Between two rails of a bag gripper, a guided air cylinder hangs from this plate and presses the bag on to the tines. Heights count from the rails' undersides. The rails are 40 mm wide, 270 mm apart at their middles, with a slot along each underside; the tines' tops lie 333 mm below. The cylinder's top is 64 × 110 mm with four M8 threads on 40 × 90 mm, and its pad sits 160 mm below that top when drawn in and moves 100 mm down. Bags are 180 mm thick and must pass under the raised pad. A valve block, 110 mm long and 44 mm high, with two M5 screws 96 mm apart, sits above the cylinder, under a ceiling at 140 mm. The ceiling's two walls come down inside the rails to their undersides, 210 mm apart. Four M10 screws with 20 mm washers hold the gripper up through the ceiling, 153 mm apart along the rails and 129 mm across, and must stay free to be turned from below. The cylinder pushes back with 480 N; 300 plates a year.

A flat 8 mm plate under the rails would leave the raised pad only 333 - 8 - 160 = 165 mm above the tines, too low for a 180 mm bag. So the plate is bent to a hat whose crown lifts the cylinder's top 60 mm above the rails' undersides. The pad then travels from 233 to 133 mm. The valves end at 112 mm, well under the ceiling.

It is laser-cut from 8 mm 5052-H32, which bends at a 12 mm inside radius, and anodised. The crown is 180 mm wide and passes between the ceiling's walls with 15 mm a side, and the bends to the brims end 3 mm short of them; the brims end at 300 mm overall. At 124 mm long, the plate ends 4.6 mm short of the M10 screws' washers, and carries the 480 N with 240 × 90 = 21.6 N·m at the cylinder's screws, about 19 MPa beside their holes. Four 9 mm holes meet the rail slots, four take the cylinder, and two M5 threads hold the valves.

The part in FreeCAD (millimetres):

```python
"""Cross plate, with X along the rails and Z up.

Z = 0 is the crown's underside, where the cylinder's top sits, 60 mm above the rails' undersides.
PRESS_Z counts from the top of the ceiling (ADAPTER), 150 mm above the rails' undersides."""

import FreeCAD as App
import Part
from FreeCAD import Vector

CLEAR = {3: 3.4, 4: 4.5, 5: 5.5, 6: 6.6, 8: 9, 10: 11, 12: 13.5, 16: 17.5, 20: 22}
ADAPTER = (260, 230, 150)
PROFILE = (40, 80)
PROFILE_Y = (ADAPTER[1] + PROFILE[0]) / 2
CROSS_HALF, CROSS_END = 62, 150  # the cross plate ends under the rails
PRESS_SCREW = (40, 90)
PRESS_Z, CROSS_THICK, CROSS_BEND, CROSS_CROWN = -90, 8, 12, 180  # the cross plate arches up between the rails, so that the pad travels from 233 to 133 above the tines; a full bag is 180 thick


def grid_of(across, along, z):
    return [Vector(i * across / 2, j * along / 2, z) for i in (-1, 1) for j in (-1, 1)]


def holes(places, d, depth):
    """Cylinders going down from their mouths."""
    return [Part.makeCylinder(d / 2, depth, place, Vector(0, 0, -1)) for place in places]


t, leg, brim = CROSS_THICK, CROSS_CROWN / 2, -ADAPTER[2] - PRESS_Z

CROSS_SCREWS = grid_of(80, 2 * PROFILE_Y, brim)
PRESS_SCREWS = grid_of(*PRESS_SCREW, CROSS_THICK)
VALVE_SCREWS = [Vector(x, 0, CROSS_THICK) for x in (-48, 48)]

# corners (y, z, radius)
half = [(leg - t, 0, CROSS_BEND), (leg - t, brim - t, CROSS_BEND + t), (CROSS_END, brim - t, 0), (CROSS_END, brim, 0), (leg, brim, CROSS_BEND), (leg, t, CROSS_BEND + t)]
corners = half + [(-y, z, r) for y, z, r in half[::-1]]
points = [Vector(-CROSS_HALF, y, z) for y, z, r in corners]
part = Part.Face(Part.makePolygon(points + points[:1])).extrude(Vector(2 * CROSS_HALF, 0, 0))

for radius in (CROSS_BEND, CROSS_BEND + t):
    bends = [Vector(0, y, z) for y, z, r in corners if r == radius]
    edges = [e for e in part.Edges if any(e.CenterOfMass.distanceToPoint(b) < 1e-3 for b in bends)]
    part = part.makeFillet(radius, edges)

cuts = holes(CROSS_SCREWS + PRESS_SCREWS, CLEAR[8], CROSS_THICK) + holes(VALVE_SCREWS, 5, CROSS_THICK)

result = part.cut(Part.makeCompound(cuts))
Part.show(result)
```
